A 6 kg touch screen swivels and tilts by hand on top of a laboratory instrument. This post holds it above the deck. Heights are from the deck or from the post's upper face, as stated.
- Deck: 12 mm thick in all, with four 5.5 mm holes on a 30 mm circle, at 45 degrees to the front.
- On the upper face lies a plastic washer, 44 mm outside, 24.8 mm bore, 1.5 mm thick, then a 4 mm steel yoke with a 10.2 mm bore.
- A disc spring and M8 nut clamp the yoke with 1010 N; friction holds the swivel.
- A 5 x 18 mm pin, 17 mm behind the axis, stops the yoke and must stand 6 mm above the face.
- The tilt axis is 31.5 mm above the face. The screen's edge reaches 145 mm below that axis and must clear the deck.
- The screen's weight gives 6.3 N m at the swivel. Against its tilt stop the screen can be pushed with 92 N, 0.3 m above the deck, before the instrument tips.
- Output: 500 a year.

Height comes first. The screen's edge reaches 145 - 31.5 = 113.5 mm below the post's face, so 126 mm leaves about 12 mm over the deck.

The washer sets the diameter. The screen adds some 65 N to the spring's 1010 N, so 6.3 N m moves the resultant 6 mm off the axis. A 44 mm ring with a 24.8 mm bore stays loaded all round up to (22² + 12.4²) / (4 x 22) = 7.2 mm. The post is therefore 44 mm across as well.

A 24 mm spigot centres the washer. It is 1 mm high, lower than the washer, so it takes no load. The 10 mm journal likewise ends 0.5 mm below the yoke's top, so the nut clamps the yoke and not the post.

The foot widens to 56 mm. Against 92 N x 0.3 m = 28 N m, the two far screws then pull 28 000 / (2 x 38.6) = 363 N each.

All this is round, so I turn it from 6061-T6 bar, drill the screw and pin holes in a jig, and anodise it black.

CAD program (CadQuery, mm):

```python
"""Screen post."""

import cadquery as cq

POST_D = 44
POST_H = 126
POST_SCREWS = 15
STOP_PIN_R = 17
STOP_PIN_SEAT = (4.97, 13)
SWIVEL_D, SWIVEL_SPIGOT = 10, 24

POST_SIDE = [(28, 0), (28, 5), (POST_D / 2, 11), (POST_D / 2, POST_H - 0.5), (POST_D / 2 - 0.5, POST_H),
             (SWIVEL_SPIGOT / 2, POST_H), (SWIVEL_SPIGOT / 2, POST_H + 1), (SWIVEL_D / 2, POST_H + 1), (SWIVEL_D / 2, POST_H + 5),
             (4, POST_H + 5), (4, POST_H + 19), (3, POST_H + 20)]

post = (
    cq.Workplane("XZ")
    .polyline([(0, 0), *POST_SIDE, (0, POST_H + 20)])
    .close()
    .revolve(360, (0, 0, 0), (0, 1, 0))
)

screw_holes = cq.Workplane("XY").polarArray(POST_SCREWS, 45, 360, 4).circle(5 / 2).extrude(12)
stop_pin_seat = (
    cq.Workplane("XY", origin=(0, STOP_PIN_R, POST_H))
    .circle(STOP_PIN_SEAT[0] / 2)
    .extrude(-STOP_PIN_SEAT[1])
)

result = post.cut(screw_holes).cut(stop_pin_seat)
```
